In a robot's wrist joint the cables pass through the middle of a motor shaft that spins at nearly 3800 rpm. Design the tube that keeps them apart and also brings the output's rotation back to an encoder.

Datum: front face of the output flange's hub, plus to the rear. The hub has a 17 mm bore, 8 mm long, and must hold the tube without play. The motor shaft surrounds it from 19.5 to 112, with an 18 mm bore. The encoder ring, bore 15 and 7 long, has its front face at 119.7, and needs 0.8 mm of travel forward for setting. A 15 × 21 × 4 bearing supports the tube from 127.7 to 131.7.

Inside go four 2.6 mm cables, and at assembly their plug: 7 × 10 mm with 1 mm corner radii. The tube carries no load but the ring. We need 1200 a year.

The plug sets the bore: across its rounded corners it measures 11.4 mm, so I take 12 mm. The motor shaft sets the outside: 16 mm leaves 1 mm of air all round, and a 2 mm wall.

The front seat is 17.03 mm, 0.03 mm tight in the hub. Warming the aluminium hub by 0.03 / (17 × 0.0000235) = 75 K just takes up that grip, so it goes in with a little more. A 21 mm collar, 2 mm thick, stops it on the hub's face and fixes its length.

The last 12.8 mm are 14.98 mm in diameter for encoder ring and bearing, starting 0.8 mm ahead of the ring so that its gap can be set. All outside seats are turned in one holding from heavy 6061 tube, so the ring runs true to the hub. Both mouths of the bore are chamfered 0.6 mm to spare the cables. Overall it is 133.7 mm long.

CAD program (OpenSCAD, mm):

```openscad
// Wrist guard tube. The hub's front face, the brief's datum, lies at z = 78.5, and +z points to the front.

$fn = 96;

ring_fit = 0.02;  // off the seats of encoder rings
ring_setting = 0.8;  // the encoder ring's room to slide
guard = [16, 12];  // outer diameter, bore
guard_seat_d = 17;
guard_seat_press = 0.03;
guard_seat_collar = [21, 2];  // diameter, height
ring_output_bore = 15;

// the places along the joint's axis
hub_face = 78.5;
seal_top = 70.5;
output_ring = -41.2;  // the face that is read
tube_end = -53.2;

bore_chamfer = 0.6;
edge_chamfer = 0.3;

// Shrunk into the output flange up to its collar, it shields the harness from the rotor.
// Its rear end carries the output encoder's ring, and beside that runs in a bearing.
module guard_tube() {
    outer = guard[0] / 2;
    bore = guard[1] / 2;
    ring = (ring_output_bore - ring_fit) / 2;
    seat = (guard_seat_d + guard_seat_press) / 2;
    collar = guard_seat_collar[0] / 2;
    top = hub_face + guard_seat_collar[1];
    shoulder = output_ring + ring_setting;

    rotate_extrude()
        polygon([
            [bore, top - bore_chamfer],
            [bore + bore_chamfer, top],
            [collar - edge_chamfer, top],
            [collar, top - edge_chamfer],
            [collar, hub_face],
            [seat, hub_face],
            [seat, seal_top + 0.3],
            [outer, seal_top - 0.7],
            [outer, shoulder],
            [ring, shoulder],
            [ring, tube_end + edge_chamfer],
            [ring - edge_chamfer, tube_end],
            [bore + bore_chamfer, tube_end],
            [bore, tube_end + bore_chamfer]
        ]);
}

guard_tube();
```
